The open back of a small toy's base needs a wall that also keeps the box from leaning over lengthwise. x runs from the middle of the box, z from the table.

The two end walls have their inner faces at x = ±64. Each is 3 mm thick and has two upright slots, 11.8 x 2.9 mm, centred at z = 16 and 38. The deck's underside lies at z = 49, with slots of the same size along x, centred at x = ±58. The floor is 3 mm thick and centred at z = 4.5. It sends two tabs, 12 mm wide and 3 long, into this wall at x = ±32.

The worst load is a child's 20 N push along x at the top of the toy. Assembly is by hand and without glue, in a dry room. Yearly need: 20,000.

The push along the box acts in this wall's own plane, where a sheet is stiffest: 20 N over a 128 x 3 mm section is 0.05 MPa in shear. So plain 3 mm plywood, cut by laser, is enough, and the joints matter more than the sheet.

The body is a 128 x 49 mm rectangle that fills the space between the end walls and up to the deck. It has six tabs, 12 mm wide and 3 long: two up into the deck and two into each end wall. They are slightly larger than the slots and hold by pressing. Each tab has 0.4 mm chamfers to find its slot. The deck tabs stand at the far ends, with their outer edges flush with the body.

The floor's two tabs enter slots of 11.8 x 2.9 mm, which grip in the same way. About 3 mm of wood remains below them.

The part in FreeCAD (millimetres):

```python
"""Rear wall, drawn lying flat: x runs from the middle of the box, y is the height above the table, z the sheet's thickness."""

import FreeCAD as App
import Part
from FreeCAD import Vector

T = 3  # bought at 2.9 to 3.1
GRIP = 0.2  # a slot's length is this much under its tab: twice the laser's scatter
SHEET_GRIP = 0.1  # and a slot's width this much under the sheet
TAB = 12
TAB_LEAD = 0.4  # lead-in at a tab's corners
DECK_L = 144
DECK_Z = 52  # height of the base
OVERHANG = 5
INNER_L = DECK_L - 2 * (OVERHANG + T)
WALL_H = DECK_Z - T
REAR_TOP_TAB_X = (INNER_L - TAB) / 2
REAR_END_TABS_Z = (16, 38)
FLOOR_Z = 3
FLOOR_REAR_TAB_X = 32


def tab(width=TAB, length=T):
    """A tab that stands on the origin and points along +y."""
    x = width / 2
    points = [
        Vector(-x, 0, 0),
        Vector(x, 0, 0),
        Vector(x, length - TAB_LEAD, 0),
        Vector(x - TAB_LEAD, length, 0),
        Vector(-x + TAB_LEAD, length, 0),
        Vector(-x, length - TAB_LEAD, 0),
        Vector(-x, 0, 0),
    ]
    return Part.Face(Part.makePolygon(points)).extrude(Vector(0, 0, T))


def slot(width=TAB):
    """The press slot for a tab, long along x."""
    length, height = width - GRIP, T - SHEET_GRIP
    return Part.makeBox(length, height, T, Vector(-length / 2, -height / 2, 0))


wall = Part.makeBox(INNER_L, WALL_H, T, Vector(-INNER_L / 2, 0, 0))
tabs = []
slots = []
for side in (-1, 1):
    tabs.append(tab().translated(Vector(side * REAR_TOP_TAB_X, WALL_H, 0)))
    for z in REAR_END_TABS_Z:
        end_tab = tab().rotated(Vector(0, 0, 0), Vector(0, 0, 1), -90 * side)
        tabs.append(end_tab.translated(Vector(side * INNER_L / 2, z, 0)))
    slots.append(slot().translated(Vector(side * FLOOR_REAR_TAB_X, FLOOR_Z + T / 2, 0)))

wall = wall.multiFuse(tabs).removeSplitter()
for cutter in slots:
    wall = wall.cut(cutter)

result = wall
Part.show(result)
```
